Two ball bearings carry a short gear shaft in a robot's wrist. A spur gear is pressed onto the shaft's end after them, and the force must not go through the balls. This part sits between the two inner rings and passes it on to the shaft's shoulder.

- Shaft: 15 mm.
- Inner rings: about 20 mm across at their faces.
- Housing round the part: 28 mm bore, standing still while the part turns.
- Shoulders for the outer rings: 37.96 mm apart. The bearings need 0.04 mm of end play.
- Pressing force: about 27 kN (0.04 mm tight on 14 mm, friction 0.1).
- Runs in gear oil.
- 400 a year.

Length and strength are what count here. The inner rings must stand 0.04 mm further apart than the shoulders of the outer ones, so the spacer is 37.96 + 0.04 = 38 mm long. A lathe alone won't hold that reliably, so both ends are ground.

The outside is 19 mm, inside the rings' faces and 4.5 mm clear of the housing. The bore is 15.5 mm, loose on the shaft so that it slides on without marking the bearing seat.

That leaves a thin wall. At the chamfered ends there are about 77 mm², and 27,000 / 77 = 350 MPa. Mild steel would be crushed, and the end play would be lost with it. Hence 42CrMo4, which stays elastic at this stress.

The model, in FreeCAD:

```python
"""Cross spacer."""

import FreeCAD as App
import Part
from FreeCAD import Vector

NECK_RIGHT = -62
CARTRIDGE_Y = -88
PIVOT_BEARING = (50, 80, 16)
CROSS_BEARING = (15, 32, 9)
PIVOT_SEAL = (50, 80, 8)

CARTRIDGE_Z, CARTRIDGE_TOP = -NECK_RIGHT - PIVOT_SEAL[2] - PIVOT_BEARING[2], 6 - CARTRIDGE_Y
SPACER_D = 19
CROSS_SPACER_L = CARTRIDGE_TOP - CARTRIDGE_Z - 2 * CROSS_BEARING[2]

spacer = Part.makeCylinder(SPACER_D / 2, CROSS_SPACER_L)
spacer = spacer.makeChamfer(0.3, [e for e in spacer.Edges if isinstance(e.Curve, Part.Circle)])
bore = Part.makeCylinder(CROSS_BEARING[0] / 2 + 0.25, CROSS_SPACER_L + 2, Vector(0, 0, -1))

result = spacer.cut(bore)
Part.show(result)
```
